We need the lid for the feedback room at the back of a servo motor, 5,000 a year. Sizes run from the housing's rear rim and the shaft axis, seen from the shaft end. The rim is 90 mm square with 15.5 mm recessed corners. Its opening is 83 mm across, stepping in to 37.5 mm from the axis at six screw bosses, 16.5 to 26.5 mm off the centre lines: one at each M3 screw below, and two for tie screws alone, at the right side above the axis and at the left side below it. The opening's corners are recessed to 26.5 mm off both centre lines. M3 screws enter the rim at (41.3, -21), (21, 41.3), (-41.3, 21) and (-21, -41.3). A 1 mm soft gasket lies inside the screws and must end up 0.8 mm thick, however hard they are tightened; the rim is free round and beside each screw. Plugs inside stand 2 mm out of the rim, so keep 4 mm behind the rim clear. The lid may reach 8 mm behind the rim, as the motor is to be 220 mm long and 212 mm of that lie before the rim. It meets spray, dust and 100 °C.

A die casting in A380 comes out finished apart from tumbling and paint, because nothing on this lid needs a machined fit. All walls have draft for that.

The gasket's squeeze is set by four studs, 4 mm across and 0.8 mm high, that stop on the rim beside the screws. A lip 2.8 mm high enters the opening with 0.5 mm of play and centres the lid. Without the lip, the lid is 7.2 mm thick, and it is hollowed to a 3 mm back wall, so its floor lies 5 mm behind the rim, clear of the plugs.

The screws stand only 3.7 mm from the side. A 7.5 mm pocket for their heads would just break through, so each is a notch, open to the side through a 5.5 mm throat. It leaves 3 mm of metal under the head and sinks the head below the back face.

CAD program (CadQuery, mm):

```python
"""Rear cover. Its joint face is z = 0, which lies 0.8 mm behind the housing's rim; z points to the shaft end."""

import cadquery as cq

BODY = 91
BODY_REAR = 90
NOTCH = 15.5
EDGE_R = 3
NOTCH_R = 4
GASKET_GAP = 0.8
COVER_L = 7.2
DRAFT = 2
CORE_DRAFT = 4
HAUNCH = 0.8  # the 45 degree foot of the walls inside the castings
M3_CLEAR = 3.4
ROOM = dict(flat=41.5, lobe=26.5, boss=37.5, step=16.5)  # half sizes of the feedback room at its mouth
COVER_AT = (41.3, -21)  # the screws stand like a pinwheel, one to each side
COVER_NOTCH = dict(d=7.5, throat=5.5, deep=4.2)
COVER_T = 3
COVER_STOP = dict(at=(41.8, -26.5), d=4)  # a stud beside each screw sets the gasket's squeeze
COVER_LIP = dict(gap=0.5, wide=2, high=2.8)
COVER_HOLES = [(s * x, s * y) for s in (1, -1) for x, y in (COVER_AT, (-COVER_AT[1], COVER_AT[0]))]


def rounded(points, z=0):
    """A closed, square-cornered outline through (x, y, corner radius)."""
    arcs = []
    for before, corner, after in zip(points[-1:] + points[:-1], points, points[1:] + points[:1]):
        at = cq.Vector(*corner[:2])
        arcs.append([(at + (cq.Vector(*p[:2]) - at).normalized() * corner[2]).toTuple()[:2] for p in (before, after)])
    outline = cq.Workplane("XY", origin=(0, 0, z)).moveTo(*arcs[-1][1])
    for start, end in arcs:
        outline = outline.lineTo(*start).tangentArcPoint(end, relative=False)
    return outline.close()


def four_ways(quarter):
    """A quarter of an outline, mirrored into all four quadrants."""
    half = quarter + [(-x, y, r) for x, y, r in quarter[::-1]]
    return half + [(-x, -y, r) for x, y, r in half]


def body_corners(across):
    """The square with four recessed corners."""
    flat, lobe, grown = across / 2, across / 2 - NOTCH, (across - BODY) / 2
    return four_ways([(flat, lobe, EDGE_R + grown), (lobe, lobe, NOTCH_R - grown), (lobe, flat, EDGE_R + grown)])


def room_corners(inset=0):
    """The feedback room, which keeps the wall even and leaves bosses for the tie and cover screws."""
    flat, lobe, boss, step = (ROOM[k] - inset for k in ("flat", "lobe", "boss", "step"))
    side = [(flat, step, 2), (boss, step, 1.8), (boss, lobe, 2.4)]
    right = side + [(lobe, lobe, 6.5)] + [(y, x, r) for x, y, r in side[::-1]]
    left = [(-lobe, flat, 2.5), (-lobe, lobe, 6.5)] + [(-x, y, r) for x, y, r in side[::-1]]
    return right + left + [(-x, -y, r) for x, y, r in right + left]


lip = COVER_LIP
cover = rounded(body_corners(BODY_REAR)).extrude(-COVER_L, taper=DRAFT).faces("<Z").edges().fillet(1)

# Locating lip and pocket
cover = cover.union(rounded(room_corners(lip["gap"])).extrude(lip["high"], taper=CORE_DRAFT))
joint = cover.faces("|Z").faces(">Z[1]").val()
cover = cover.newObject(joint.innerWires()[0].Edges()).chamfer(0.4)
pocket = (
    rounded(room_corners(lip["gap"] + lip["wide"]), lip["high"])
    .extrude(COVER_T - COVER_L - lip["high"], taper=CORE_DRAFT)
    .faces("<Z")
    .edges()
    .chamfer(HAUNCH)
)
cover = cover.cut(pocket)

stop = cq.Workplane("XY").moveTo(*COVER_STOP["at"]).circle(COVER_STOP["d"] / 2).extrude(GASKET_GAP, taper=2 * CORE_DRAFT)

# Screw notches, open to the sides
rear = cq.Workplane("XY", origin=(0, 0, -COVER_L))
throat = rear.center(COVER_AT[0] + 3, COVER_AT[1]).rect(6, COVER_NOTCH["throat"]).extrude(COVER_NOTCH["deep"], taper=CORE_DRAFT)
notch = (
    cq.Workplane("XY", origin=(0, 0, -COVER_L))
    .moveTo(*COVER_AT)
    .circle(COVER_NOTCH["d"] / 2)
    .extrude(COVER_NOTCH["deep"], taper=CORE_DRAFT)
    .union(throat)
)
for angle in (0, 90, 180, 270):
    cover = cover.union(stop.rotate((0, 0, 0), (0, 0, 1), angle))
    cover = cover.cut(notch.rotate((0, 0, 0), (0, 0, 1), angle))

holes = (
    cq.Workplane("XY", origin=(0, 0, COVER_NOTCH["deep"] - COVER_L))
    .pushPoints(COVER_HOLES)
    .circle(M3_CLEAR / 2 + 0.2)
    .extrude(COVER_L - COVER_NOTCH["deep"], taper=CORE_DRAFT)
)
result = cover.cut(holes)
```
